Forty of these hubs a year carry a track sprocket on the output shaft of a travel drive. Measured outward from the shaft's 80 mm shoulder, a neck with a 5 mm root radius runs for 7 mm; then an ISO 14 spline, 8 × 56 × 62, centred on 56 mm, runs to the shaft's end at 54 mm. A 66 mm retaining disc under an M16 bolt must clamp the hub, not the shaft. The 20 mm thick wear-plate sprocket is welded on with its middle at 33 mm; its lightening holes begin 59 mm from the axis. The hub passes 2,300 N m and a 37 kN radial pull in steady work, with peaks of 2,950 N m and 59 kN, in mud and grit.

Torque passes through short spline flanks, so the hub needs a strong steel that can still be welded with preheat: 42CrMo4, turned from hollow bar. With three quarters of the flanks bearing over 47 mm, the pressure is about 96 MPa in steady work.

The hub is 55 mm long, 1 mm more than the shaft, so the retaining disc bears on it. A 72 mm boss takes the sprocket, which seats against a 90 mm collar. The collar leaves 14 mm of wall over the grooves, and a 10 mm weld on it still ends 4 mm short of the sprocket's holes. The boss has only 5 mm of wall, and the sprocket, bored 0.3 mm wider for welding, does not grip it. But the collar behind the sprocket and the 5 mm weld in front stiffen it, and even the whole peak torque would shear it by only about 89 MPa.

A 5.5 mm chamfer at the inner mouth clears the neck's radius and leads the hub on. The bore is finished and the spline broached after welding, because the seams lie close enough to close it.

CAD program (CadQuery, mm):

```python
"""Sprocket hub. z points outward along the shaft; z = 0 is the hub's middle, 27.5 mm from the shaft's shoulder."""

import math
import cadquery as cq

LEAD_IN = 1
SPROCKET_T = 20
SPROCKET_HUB_D = 72
SPROCKET_HUB_L = 55
SPROCKET_COLLAR_D = 90  # the hub behind the sprocket
SPLINES, SPLINE_ROOT, SPLINE_D, SPLINE_W = 8, 56, 62, 10  # ISO 14, 8 x 56 x 62, centred on 56 H7/f7
SPLINE_MOUTH = 5.5
SPROCKET_INSET = 22  # from the hub's outer face to the middle of the teeth


def sin(angle):
    return math.sin(math.radians(angle))


def cos(angle):
    return math.cos(math.radians(angle))


def spline_corners(root, tip, width, count):
    """Corners of a straight-sided spline."""
    tooth = [(math.sqrt(d * d - width * width) / 2, s * width / 2) for d, s in ((root, -1), (tip, -1), (tip, 1), (root, 1))]
    return [(x * cos(a) - y * sin(a), x * sin(a) + y * cos(a)) for a in (360 * k / count for k in range(count)) for x, y in tooth]


def turned(profile):
    """A profile (radius, z) revolved about z."""
    return cq.Workplane("XZ").polyline(profile).close().revolve(360, (0, 0, 0), (0, 1, 0))


HUB_SPLINE = spline_corners(SPLINE_ROOT - 1, SPLINE_D, SPLINE_W, SPLINES)  # the grooves run out in the bore


def sprocket_hub_blank(stock=0):
    """The sprocket is welded to the collar by a 10 mm fillet and to the boss by a 5 mm one; stock: left in the bore until then."""
    end, boss, collar, bore = SPROCKET_HUB_L / 2, SPROCKET_HUB_D / 2, SPROCKET_COLLAR_D / 2, (SPLINE_ROOT - stock) / 2
    shoulder = end - SPROCKET_INSET - SPROCKET_T / 2
    return turned([(bore, end), (boss - LEAD_IN, end), (boss, end - LEAD_IN), (boss, shoulder), (collar, shoulder), (collar, LEAD_IN - end), (collar - LEAD_IN, -end),
                   (SPLINE_ROOT / 2 + SPLINE_MOUTH, -end), (bore, SPLINE_MOUTH + stock / 2 - end)])


hub = sprocket_hub_blank().cut(
    cq.Workplane("XY").polyline(HUB_SPLINE).close().extrude(SPROCKET_HUB_L, both=True)
)

result = hub
```
